This rod links the piston of a robot's balancing cylinder to an eye on the arm. Datum: centre of the eye's pin, distances along the rod.

- The eye's shank ends 82 mm from the datum. It is 44 × 38 mm there and can be bored up to 37 mm deep.
- The piston's seat for the rod is at 488 mm, and its far face at 516 mm. From 488 to 492 mm it is bored 25.4 mm, for an O-ring 21 × 2.5 mm on the rod that keeps the oil out of the thread.
- Rod seal and wiper in the cylinder's gland: for 36 mm.
- Cylinder bore: 60 mm. Pressure acts on the rod side only, up to 300 bar, and swings with every move of the arm.
- The seal is pushed over one end at assembly.
- The rod is exposed to dust and water.
- Needed: 1,500 a year.

Pressure on the rod side only ever pulls, so buckling does not matter and the ends decide. The ring area of 1,810 mm² at 300 bar gives 54 kN.

Both ends carry an M24 × 1.5 thread, 24 mm long, with a 21.4 mm undercut at the shoulder. At the eye the stress there is 54 kN over 360 mm², or 151 MPa. At the piston, oil also gets under the shoulder as far as the O-ring and pushes piston and rod apart: 300 bar on the 2,470 mm² between undercut and cylinder bore gives 74 kN, or 206 MPa. As the load repeats with every move, I choose 42CrMo4. M24 also leaves 7 mm of wall in the 38 mm shank of the eye. Each thread pulls up against a shoulder, which sets the length between piston and eye at 406 mm. The undercut at the piston end, 4 mm wide, is also the O-ring's groove: under the 25.4 mm bore it is 2 mm deep and squeezes the 2.5 mm cord by a fifth.

The rod is turned half by half against a tailstock. The 36 mm shank is then ground and hard-chromed 20 µm, for the seal and against rust. At the eye end a 20° ramp, 5 mm long, lets the seal slide on without being cut.

CAD program (build123d, mm):

```python
"""Piston rod."""

import math
from collections import namedtuple
from build123d import *

Seat = namedtuple("Seat", "name plane d rise core fit", defaults=(0, False))
Flat = namedtuple("Flat", "name plane width height rise")
Holes = namedtuple("Holes", "name plane points d depth tap end pitch", defaults=(0, "point", 0))
Mouth = namedtuple("Mouth", "name plane d depth angle")
Groove = namedtuple("Groove", "name plane d width")
Turned = namedtuple("Turned", "outer inner grooves inner_grooves ramps inner_ramps", defaults=((),) * 5)


def corners(x, y, about=(0, 0)):
    return [(about[0] + i * x, about[1] + j * y) for i, j in ((1, 1), (-1, 1), (-1, -1), (1, -1))]


def oblong(width, height, radius=0, about=(0, 0)):
    return [(*p, radius) if radius else p for p in corners(width / 2, height / 2, about)]


CENTRE = [(0, 0)]
LEAD_IN = 0.5
RAMP = 20
CARBIDE_POINT = 140
CORNER = 10  # left by the end mill in a flat
PITCH = {3: 0.5, 4: 0.7, 5: 0.8, 6: 1, 8: 1.25, 10: 1.5, 12: 1.75, 16: 2, 20: 2.5, 24: 3}
ROD = 36
PISTON_ROD = Turned([(24, -516, -488), (ROD, -488, -82), (24, -82, -54)], [], [(21.4, -492, -488), (21.4, -82, -78)], ramps=[(-82, 5)])
CUT = Mode.SUBTRACT


def outline(plane, points):
    """A sketch of a polygon; a third number rounds that corner."""
    with BuildSketch(plane) as sketch:
        Polygon(*[p[:2] for p in points], align=None)
        for radius in sorted({p[2] for p in points if len(p) > 2}):
            sharp = {(vertex.X, vertex.Y): vertex for vertex in sketch.vertices()}
            fillet([sharp[min(sharp, key=lambda at: math.dist(at, p[:2]))] for p in points if len(p) > 2 and p[2] == radius], radius)
    return sketch.sketch


def slab(plane, points, height, mode=Mode.ADD, taper=0, edge=0):
    """An extruded outline; edge rounds both its rims."""
    solid = extrude(outline(plane, points), height, dir=plane.z_dir, taper=taper, mode=Mode.PRIVATE)
    if edge:
        solid = solid.solid().fillet(edge, [e for face in solid.faces().filter_by(plane) for e in face.edges()])
    add(solid, mode=mode)
    return solid


def spun(plane, points, mode=Mode.ADD):
    """An outline (radius, height) revolved about the plane's normal."""
    return revolve(outline(Plane(plane.origin, plane.x_dir, -plane.y_dir), points), Axis(plane.origin, plane.z_dir), mode=mode)


def disc(d, start, end, mode=Mode.ADD, plane=Plane.XY, bore=0, points=CENTRE):
    with BuildSketch(plane.offset(start)) as sketch:
        with Locations(*points):
            Circle(d / 2)
            if bore:
                Circle(bore / 2, mode=CUT)
    extrude(sketch.sketch, end - start, dir=plane.z_dir, mode=mode)


def pitch_of(holes):
    return holes.pitch or PITCH[holes.d]


def drill_of(holes):
    return round(holes.d - pitch_of(holes) + 0.01, 1) if holes.tap else holes.d


def cutters(feature, drill_point):
    """What a seat, flat, groove, mouth or set of holes takes away."""
    if isinstance(feature, Flat):
        return [slab(feature.plane, oblong(feature.width, feature.height, CORNER), feature.rise, Mode.PRIVATE)]
    r = feature.d / 2
    if isinstance(feature, Seat):
        lead, left = LEAD_IN * feature.fit, max(feature.core / 2 - 2 * CORNER, 0)
        mouth = [(r, feature.rise - lead), (r + lead, feature.rise)] if lead else [(r, feature.rise)]
        return [spun(feature.plane, [(left, 0), (r, 0), *mouth, (left, feature.rise)], Mode.PRIVATE)]
    if isinstance(feature, Groove):
        return [spun(feature.plane, [(0, 0), (r, 0), (r, feature.width), (0, feature.width)], Mode.PRIVATE)]
    if isinstance(feature, Mouth):
        return [spun(feature.plane, [(0, 0), (r + feature.depth * math.tan(math.radians(feature.angle)), 0), (r, -feature.depth), (0, -feature.depth)], Mode.PRIVATE)]
    core = drill_of(feature) / 2
    point = core / math.tan(math.radians(drill_point / 2)) * (feature.end == "point")
    thread = [(r, -feature.tap), (core, -feature.tap)] if feature.tap else []
    hole = spun(Plane.XY, [(0, 0), (r, 0), *thread, (core, -feature.depth), (0, -feature.depth - point)], Mode.PRIVATE)
    return [place * hole for place in places(feature)]


def machine(*features, drill_point=CARBIDE_POINT):
    """Mills the seats, flats, grooves and mouths, and then drills the holes."""
    for drilling in (False, True):
        tools = [tool for feature in features if isinstance(feature, Holes) == drilling for tool in cutters(feature, drill_point)]
        if tools:
            add(tools, mode=CUT)


def places(holes, lift=0):
    return [holes.plane.location * Pos(x, y, lift) for x, y in holes.points]


def contour(steps, inside=False, bevel=LEAD_IN, ramps=()):
    """(radius, z) along the steps, with a lead-in on every edge that stands out; bevel is that of the last."""
    points, way, ramps = [], -1 if inside else 1, dict(ramps)
    for k, (d, start, end) in enumerate(steps):
        for z, sense, size in ((start, 1, LEAD_IN), (end, -1, bevel if k == len(steps) - 1 else LEAD_IN)):
            proud = way * (d - steps[k - sense][0]) / 2 if 0 <= k - sense < len(steps) else math.inf
            if z in ramps and proud > 0:
                points += [(d / 2 - way * min(proud, ramps[z] * math.tan(math.radians(RAMP))), z), (d / 2, z + sense * ramps[z])][::sense]
            else:
                points += [(d / 2 - way * size, z), (d / 2, z + sense * size)][::sense] if proud > 2 * LEAD_IN else [(d / 2, z)]
    return points[:1] + [b for a, b in zip(points, points[1:]) if math.dist(a, b) > 1e-6]


def turn(piece, bevel=LEAD_IN):
    """Revolves a turned piece about Z, bores it and cuts its grooves."""
    start, end = piece.outer[0][1], piece.outer[-1][2]
    spun(Plane.XY, [(0, start), *contour(piece.outer, False, bevel, piece.ramps), (0, end)])
    if piece.inner:
        d, _, floor = piece.inner[-1]
        wall = contour(piece.inner, True, ramps=piece.inner_ramps)
        spun(Plane.XY, [(0, start), *(wall if floor == end else [*wall[:-2], (d / 2, floor)]), (0, floor)], CUT)
    for d, start, end in piece.grooves:
        disc(2 * d, start, end, CUT, bore=d)
    for d, start, end in piece.inner_grooves:
        disc(d, start, end, CUT)


def turned(piece, *features, bevel=LEAD_IN):
    with BuildPart() as part:
        turn(piece, bevel)
        machine(*features)
    return part.part


result = turned(PISTON_ROD)
```
